Body of a servo motor, 5,000 a year. z runs rearward from the mounting face, x and y from the shaft axis.

- Holds the stator stack: 125.25 outside, z = 67 to 217, with a nose 6 wide to radius 64 at 330°. It must grip from -20 to 120 °C and pass heat outward.
- Fits between two shields, 142 square with R22 corners, at z = 59 and 256. Their spigots are 136.93 across and 7 long, with O-rings; one 4 mm dowel each at (31, -66).
- Four M6 studs pass at x, y = ±58.3, outside the seals.
- On top, at (x, z): box, M5 (±31, 181), (±31, 243); terminals, M4 (±32, 204), M3 (-31, 227); earth, M5 (31, 225); lead grommet 45 x 24 (0, 234).
- Two 1.5 mm leads pass the stack lengthwise.
- Rating plate on -x: 2 mm rivets at y = 35, z = 66.5, 132.5.
- Peak torque 56 Nm.

The section is the same from end to end, so I extrude it in 6063-T6 and saw it to 199 mm. Each end is faced in one setting with its register, down to 197 mm overall, since the shields stand square on these faces. The profile brings the four stud channels, the groove for the nose and a 5 mm groove for the leads at no extra machining.

The stack seat is bored to 125, which leaves 0.25 mm of interference. Aluminium outgrows steel by 0.14 by 120 °C, so 0.11 still grips. Cold adds stress instead, so both grooves are shallow, with R1 corners and about 6 mm of wall behind them. The seat ends in a 1 mm shoulder at z = 217, which stops the stack.

Each end has a 137 register, 7.5 deep, with a 1 x 2 mm lead-in that spares the O-ring. The front one opens during shrinking, so it is finished with the stator in place. The outer wall beside the stud channels is 3 mm; the channels stay outside the registers, so the studs need no seals.

The part in build123d (millimetres):

```python
"""Housing."""

from math import radians, tan
from build123d import *

FRAME = 142
HALF = FRAME / 2
BODY_R = 22
PITCH = {3: 0.5, 4: 0.7, 5: 0.8, 6: 1, 8: 1.25}
FINE = 1.5  # pitch of sizes not listed above; none is used here
DRILL_POINT = 140
HOUSING_Z, HOUSING_END = 59, 256
RAW_BORE, OUTER_WALL, VOID_D, VOID_FROM = 123, 3, 141, 36.5  # extruded section
CHANNEL_ANGLE, CHANNEL_W, CHANNEL_TO = 97, 5, 65  # groove for the brake's leads
BORE_GROOVE_R = 1  # corners of the grooves in the stator's seat
REGISTER_D = 137
REGISTER_DEPTH = 7.5
SEAL_LEAD_IN = (1, 2)
DOWEL_D = 4
DOWEL_AT = (31, -66)
WINDOW_W, WINDOW_L, WINDOW_R, WINDOW_Z = 45, 24, 5, 234  # for the leads
PLATE_AT = (35, 99.5)
RIVET_L = 4
RIVET_SPAN = 66
STATOR_D = 125
NOSE_ANGLE, NOSE_W, NOSE_TIP, NOSE_PLAY = 330, 6, 64, 0.3
STACK_Z, STACK_L = 67, 150
STACK_END = STACK_Z + STACK_L
BOX_AT = 212
BOX_SQUARE = 62
TERMINALS_Y = -8
EAR_SPAN = 64
EARTH_AT, BRAKE_TERMINAL_AT = (-31, 13), (31, 15)
SIGNS = [(1, 1), (-1, 1), (-1, -1), (1, -1)]
BOX_SCREWS = [(BOX_SQUARE / 2 * i, BOX_SQUARE / 2 * j) for i, j in SIGNS]
EARS = [(k * EAR_SPAN / 2, TERMINALS_Y) for k in (-1, 1)]


def level(z):
    return Plane.XY.offset(z)


def outline(points, plane=Plane.XY):
    """The face within corners (u, v) or (u, v, corner radius)."""
    with BuildSketch(plane) as face:
        Polygon(*[point[:2] for point in points], align=None)
        for u, v, radius in (point for point in points if len(point) == 3):
            fillet(face.vertices().sort_by_distance((u, v, 0))[0], radius)
    return face.sketch


def section(points):
    """A half section through (radius, z) corners, to revolve about Z."""
    return outline(points, Plane.XZ)


def cone(d0, d1, z0, z1):
    """A round cutter, straight or tapered, from z0 to z1."""
    with BuildPart() as pin:
        revolve(section([(0, z0), (d0 / 2, z0), (d1 / 2, z1), (0, z1)]), Axis.Z)
    return pin.part


def point_of(d):
    return d / 2 / tan(radians(DRILL_POINT / 2))


def tap_drill(d):
    return round(d - PITCH.get(d, FINE), 1)


def drilled_depth(d, depth):
    """A blind tapped hole is drilled three pitches deeper than its thread."""
    return depth + 3 * PITCH[d]


def blind_hole(d, depth, drill, drill_depth):
    """A tapped or reamed hole down from z = 0, and the drill's hole below it."""
    with BuildPart() as hole:
        revolve(section([(0, 1), (d / 2, 1), (d / 2, -depth), (drill / 2, -depth), (drill / 2, -drill_depth), (0, -drill_depth - point_of(drill))]), Axis.Z)
    return hole.part


def tapped(d, depth):
    return blind_hole(d, depth, tap_drill(d), drilled_depth(d, depth))


DOWEL_DEPTH = 5.5


def corner_voids(z):
    """The four channels of the housing's section, in which the tie rods run."""
    with BuildSketch(level(z)) as voids:
        RectangleRounded(FRAME - 2 * OUTER_WALL, FRAME - 2 * OUTER_WALL, BODY_R - OUTER_WALL)
        Circle(VOID_D / 2, mode=Mode.SUBTRACT)
        Rectangle(FRAME, 2 * VOID_FROM, mode=Mode.SUBTRACT)
        Rectangle(2 * VOID_FROM, FRAME, mode=Mode.SUBTRACT)
        fillet([v for v in voids.vertices() if min(abs(v.X), abs(v.Y)) < VOID_FROM + 0.1], 2)
    return voids.sketch


def register_profile(z, way, bore):
    """A register, from the housing's end at z inward to the bore behind it; its lead-in spares the O-ring."""
    r, floor = REGISTER_D / 2, z + way * REGISTER_DEPTH
    return [(r + SEAL_LEAD_IN[0], z), (r, z + way * SEAL_LEAD_IN[1]), (r, floor), (bore / 2 + 0.4, floor), (bore / 2, floor + way * 0.4)]


HOUSING_FRONT_BORE = [*register_profile(HOUSING_Z, 1, STATOR_D), (STATOR_D / 2, STACK_END), (RAW_BORE / 2 - 0.5, STACK_END)]
HOUSING_REAR_BORE = register_profile(HOUSING_END, -1, RAW_BORE - 0.4)
RIVETS = [(PLATE_AT[0], PLATE_AT[1] + k * RIVET_SPAN / 2) for k in (-1, 1)]
RIVET_DRILL = 1.95
TOP_TAPS = [(5, 10, [*BOX_SCREWS, EARTH_AT]), (4, 8.5, EARS), (3, 7, [BRAKE_TERMINAL_AT])]


def on_top(x, y):
    return -x, HALF, BOX_AT + y


def housing_section():
    with BuildSketch(level(HOUSING_Z)) as profile:
        RectangleRounded(FRAME, FRAME, BODY_R)
        Circle(RAW_BORE / 2, mode=Mode.SUBTRACT)
        add(corner_voids(0), mode=Mode.SUBTRACT)
        for angle, width, floor in ((NOSE_ANGLE, NOSE_W + NOSE_PLAY, NOSE_TIP + NOSE_PLAY), (CHANNEL_ANGLE, CHANNEL_W, CHANNEL_TO)):
            with PolarLocations(floor / 2, 1, angle):
                RectangleRounded(floor, width, BORE_GROOVE_R, mode=Mode.SUBTRACT)
    return profile.sketch


with BuildPart() as housing:
    extrude(housing_section(), amount=HOUSING_END - HOUSING_Z)
    for bore in (HOUSING_FRONT_BORE, HOUSING_REAR_BORE):
        revolve(section([(0, bore[0][1]), *bore, (0, bore[-1][1])]), Axis.Z, mode=Mode.SUBTRACT)
    with BuildSketch(Plane.XZ.offset(-HALF)):
        with Locations((0, WINDOW_Z)):
            RectangleRounded(WINDOW_W, WINDOW_L, WINDOW_R)
    extrude(amount=20, mode=Mode.SUBTRACT)
    for d, depth, places in TOP_TAPS:
        with Locations(*[Location(on_top(*place), (-90, 0, 0)) for place in places]):
            add(tapped(d, depth), mode=Mode.SUBTRACT)
    with Locations(Location((*DOWEL_AT, HOUSING_Z), (180, 0, 0)), Location((*DOWEL_AT, HOUSING_END))):
        add(cone(DOWEL_D, DOWEL_D, -DOWEL_DEPTH, 1), mode=Mode.SUBTRACT)
    with Locations(*[Location((-HALF, y, z), (0, -90, 0)) for y, z in RIVETS]):
        add(cone(RIVET_DRILL, RIVET_DRILL, -RIVET_L, 1), mode=Mode.SUBTRACT)

result = housing.part
```
